Contact for one end of a row of AAA cells in a toy's back. One piece serves at the plus end and at the minus end. Sizes in mm, from the bay's floor and end wall.

- Cell axis: 5.25 above the floor.
- The contact stands against the end wall, in guides 9.7 apart. Keepers hold it in a gap of 0.65, and their fronts stop a cell 1.7 from the wall.
- A plus pip is at least 0.8 high and must connect. A reversed cell's flat end must not.
- At the minus end a spring is soldered on, outer diameter 4, wire 0.4, pressing with about 3 N. It needs centring.
- The floor is 1.4 thick, with a slot 4.0 x 1.1 at the wall. Behind it a lead of 0.9 is soldered on.
- It goes in from the open side and must not come out with the cells. Up to 1.1 A.
- 400,000 a year.

I stamp this contact from 0.5 mm steel and nickel-plate it, which keeps it bright and lets it take solder. The plate is 9.4 mm wide and 9 mm high, and slides into its guides with 0.15 mm a side.

An embossed pimple, 0.8 mm high, does two jobs. At the plus end its top stands 1.3 mm from the wall. A flat cell end stops at 1.7 mm and stays 0.4 mm away, while a pip of 0.8 mm would reach to 0.9 mm and so makes contact. At the minus end the pimple's foot, 3.1 mm across, centres the spring, whose inside is 3.2 mm.

A tail 3.4 mm wide passes through the slot. Once the contact is in, the tail is folded by 60 degrees under the floor, which locks it without a screw or glue. The fold begins 0.8 mm down, inside the slot, so the tail lies close under the floor. A 1.5 mm hole near its end takes the lead for soldering.

The part in FreeCAD (millimetres):

```python
"""Terminal, drawn lying on its back: y runs up from the bay's floor, z from the end wall toward the cells."""

import math
import FreeCAD as App
import Part
from FreeCAD import Vector

CELL_PITCH = 10.7
CELL_Y = 15.4
PLATE_T = 0.5
PLATE_H = 9
TERMINAL_W = 9.4
PIMPLE_D, PIMPLE_H = 1.5, 0.8
TAIL_W = 3.4
TAIL_L = 5.5
TAIL_HOLE = 1.5
FOLD, FOLD_R, FOLD_AT = 60, 0.5, 0.8
BAY_FLOOR = 10.15


def pairs(points):
    """Each point on the left and on the right."""
    return [(hand * p[0], *p[1:]) for p in points for hand in (-1, 1)]


BRIDGE_W = TERMINAL_W + CELL_PITCH
PIMPLES = {TERMINAL_W: [(0, CELL_Y - BAY_FLOOR)], BRIDGE_W: pairs([(CELL_PITCH / 2, CELL_Y - BAY_FLOOR)])}


def outline(points):
    """A polygon of (x, y, corner radius)."""
    corners = [Vector(x, y, 0) for x, y, radius in points]
    arcs = []
    for i, (x, y, radius) in enumerate(points):
        corner = corners[i]
        back = (corners[i - 1] - corner).normalize()
        ahead = (corners[(i + 1) % len(corners)] - corner).normalize()
        half_angle = back.getAngle(ahead) / 2
        reach = radius / math.tan(half_angle)
        middle = corner + (back + ahead).normalize() * (radius / math.sin(half_angle) - radius)
        arcs.append((corner + back * reach, middle, corner + ahead * reach))
    edges = []
    for i, (start, middle, end) in enumerate(arcs):
        edges.append(Part.Arc(start, middle, end).toShape())
        edges.append(Part.LineSegment(end, arcs[(i + 1) % len(arcs)][0]).toShape())
    return Part.Face(Part.Wire(edges))


TAIL_HOLE_AT = (0, TAIL_W / 2 - TAIL_L)
FOLD_AXIS = (Vector(0, -FOLD_AT, PLATE_T + FOLD_R), Vector(-1, 0, 0))
FOLD_L = math.radians(FOLD) * (FOLD_R + PLATE_T / 2)


def contact_points(width):
    half = [(TAIL_W / 2, -TAIL_L, 1), (TAIL_W / 2, 0, 0.25), (width / 2, 0, 0.3), (width / 2, PLATE_H, 1)]
    return half + [(-x, y, r) for x, y, r in half[::-1]]


def pimple(x, y, z):
    r = PIMPLE_D / 2
    return Part.makeCone(r + PIMPLE_H, r, PIMPLE_H, Vector(x, y, z))


def contact_blank(width):
    blank = outline(contact_points(width)).extrude(Vector(0, 0, PLATE_T))
    blank = blank.cut(Part.makeCylinder(TAIL_HOLE / 2, PLATE_T, Vector(*TAIL_HOLE_AT, 0)))
    blank = blank.fuse([pimple(*at, PLATE_T) for at in PIMPLES[width]])
    return blank.cut([pimple(*at, 0) for at in PIMPLES[width]])


width = TERMINAL_W

blank = contact_blank(width)
tip = blank.common(Part.makeBox(width, TAIL_L, 4, Vector(-width / 2, -FOLD_AT - FOLD_L - TAIL_L, -1)))
tip.translate(Vector(0, FOLD_L, 0))
tip.rotate(*FOLD_AXIS, FOLD)

plate = blank.cut(Part.makeBox(width, TAIL_L, 4, Vector(-width / 2, -FOLD_AT - TAIL_L, -1)))
bend = min(plate.Faces, key=lambda f: f.CenterOfMass.y).revolve(*FOLD_AXIS, FOLD)

result = plate.fuse([bend, tip]).removeSplitter()
Part.show(result)
```
